A cargo drone carries its parcel on a thin laminate floor, which needs support from side to side. Heights are from the ground, x from the centre line.

- Two side ledges carry the support. Their tops are at 5 mm, they reach inward to x ±131.2, and their upstands have inner faces at x ±142.2.
- The floor's flat underside is at 17 mm and is bonded on.
- At the rear end of the bay, a hinge leaf 10 mm high is bonded to the support's upright face. At the front end, a panel is bonded there.
- Parcel: 5 kg. As a safe case (420 N lifting 20 kg) it presses with 105 N, shared by two supports.
- Dry outdoor use.
- Seven per aircraft, 140 a year.

The support has to fill 12 mm between ledge and floor, offer a flat for glue on top and an upright face at the ends of the bay. A stock 12 × 12 × 1 mm angle does all three, so the only work before anodising is a saw cut at 284.4 mm, the distance between the upstands.

I turn one leg flat under the floor and let the other stand down on the ledges. The flat leg gives a bond 12 mm wide along the whole length.

The worst case is half the load, 52 N, at the middle of the 262 mm span: 3.4 N m. The angle's section modulus at the lower edge is about 37 mm³, so the stress is 92 MPa, roughly half of what 6063-T6 bears before it yields. A flat strip on edge would be about as deep but would leave only 1 mm to glue to.

The model, in FreeCAD:

```python
"""Floor rib. It is drawn standing on one sawn end, with its corner on the z axis; in place it lies across the aircraft, the leg along +x flat under the floor and the leg along +y pointing down."""

import FreeCAD as App
import Part
from FreeCAD import Vector

HALF = 144
PANEL = 0.8
ANGLE = 12
ANGLE_WALL = 1
BOX_X = HALF - PANEL
length = 2 * (BOX_X - ANGLE_WALL)

profile = Part.makePolygon([
    Vector(0, 0, 0),
    Vector(ANGLE, 0, 0),
    Vector(ANGLE, ANGLE_WALL, 0),
    Vector(ANGLE_WALL, ANGLE_WALL, 0),
    Vector(ANGLE_WALL, ANGLE, 0),
    Vector(0, ANGLE, 0),
    Vector(0, 0, 0),
])
bar = Part.Face(profile).extrude(Vector(0, 0, length))

result = bar
Part.show(result)
```
